A rover clings to walls because two propellers blow air away from the surface. You have the rear one: it turns clockwise seen from above, blows upward, and should give 0.45 N at 19,500 rpm for 2.3 mN m.

Datum: top face of the motor can, z up.

- Motor shaft: 1.0 across, ending at z 6.0.
- Motor socket round it: top at z 0.6, reaching out to radius 8.1. Air for cooling leaves through its top, so leave some space above.
- Shell: inner radius 40.8 about the same axis.
- Front propeller: axis 69 away, radius 38, its blades no lower than z 14.8 where the discs overlap.

Hair, curtains and fingers will stop it now and then, and it must survive that. Walls under 0.6 do not fill, though tapered edges may be thinner. 200,000 a year.

Diameter comes first, since a larger disc needs less power for the same thrust. A radius of 38 leaves 2.8 to the shell.

At 0.45 N the air passes the disc at √(0.45 / (2 x 1.2 x 0.00454)) = 6.4 m/s. A pitch of 30 mm at 325 turns a second gives 9.75 m/s, so the blades still meet the air at a working angle.

There are two blades, widest (12.5) at radius 14 and narrowing to 3.2 at the tip. They are thin cambered plates, 1.5 thick at the root and 0.65 outside, enough to fill; only the edges taper to 0.25. PA6 bends rather than shatters when something stops them.

The hub starts at z 0.8, just above the socket, and carries the blades at z 7.8. That leaves about 4 below them for the cooling air and more than 6 under the front propeller. Its 0.97 bore takes 5.2 of the shaft, with a countersink to start it.

The part in FreeCAD (millimetres):

```python
"""Rear propeller. z = 0 is the foot of its hub, 0.8 above the top face of the motor can."""

import math
import FreeCAD as App
import Part
from FreeCAD import Vector

DRAFT = 0.6
SLOPE = math.tan(math.radians(DRAFT))
LEAD_IN = 0.3
FAN_MOTOR = (10, 20, 1, 6, 3.5)
PROP_FIT = 0.03
PROP_LIFT, PROP_HUB_H, PROP_HUB_D, PROP_SHANK_D, PROP_SHANK_H = 0.8, 10.3, 4.4, 3.2, 4
BLADE_Z, BLADE_PITCH, CAMBER = 7, 30, 0.05
BLADE_EDGE, BLADE_BEVEL = 0.25, 0.1  # the edges' thickness, and the share of the width over which they taper; the rest is thick enough to fill
BLADE = ((1, 2.6, 1.5), (4, 4.6, 1.2), (8, 9.5, 0.85), (14, 12.5, 0.7), (22, 11, 0.65), (30, 8.2, 0.65), (35, 5.8, 0.65), (38, 3.2, 0.65))  # radius, width, thickness
BLADE_ROOT_R = 8  # the twist eases off inside this radius


def camber_line(radius, width, hand, share=1):
    """Front, middle and back of that share of a blade along +x, as (y, z). hand 1 turns anticlockwise and blows upward."""
    rise = BLADE_PITCH / (2 * math.pi * max(radius, BLADE_ROOT_R)) * width / 2
    return [(-hand * s * width / 2, BLADE_Z + s * rise - CAMBER * width * (1 - s**2)) for s in (-share, 0, share)]


hand = -1

sections = []
for radius, width, thickness in BLADE:
    upper, lower = ([Vector(radius, y, z + way * thickness / 2) for y, z in camber_line(radius, width, hand, 1 - 2 * BLADE_BEVEL)] for way in (1, -1))
    nose, _, tail = ([Vector(radius, y, z + way * BLADE_EDGE / 2) for way in (1, -1)] for y, z in camber_line(radius, width, hand))
    sections.append(Part.Wire([
        Part.Arc(*upper).toShape(),
        Part.makePolygon([upper[2], *tail, lower[2]]),
        Part.Arc(*lower[::-1]).toShape(),
        Part.makePolygon([lower[0], *nose[::-1], upper[0]]),
    ]))
blade = Part.makeLoft(sections, True, False, False, 8)

shank, top = PROP_SHANK_D / 2, PROP_HUB_D / 2
rounding = 0.6
bend = rounding * (1 - math.sqrt(0.5))
outline = Part.makePolygon([
    Vector(top - rounding, 0, PROP_HUB_H),
    Vector(0, 0, PROP_HUB_H),
    Vector(0, 0, 0),
    Vector(shank - PROP_SHANK_H * SLOPE, 0, 0),
    Vector(shank, 0, PROP_SHANK_H),
    Vector(top, 0, PROP_SHANK_H + 1),
    Vector(top, 0, PROP_HUB_H - rounding),
])
corner = Part.Arc(
    Vector(top, 0, PROP_HUB_H - rounding),
    Vector(top - bend, 0, PROP_HUB_H - bend),
    Vector(top - rounding, 0, PROP_HUB_H),
).toShape()
hub = Part.Face(Part.Wire([outline, corner])).revolve(Vector(0, 0, 0), Vector(0, 0, 1), 360)

prop = hub.multiFuse([blade, blade.rotated(Vector(0, 0, 0), Vector(0, 0, 1), 180)])

sink = FAN_MOTOR[2] / 2 + LEAD_IN
bore = Part.makeCylinder((FAN_MOTOR[2] - PROP_FIT) / 2, FAN_MOTOR[3] - PROP_LIFT)
bore = bore.fuse(Part.makeCone(sink, 0, sink))

result = prop.cut(bore)
Part.show(result)
```
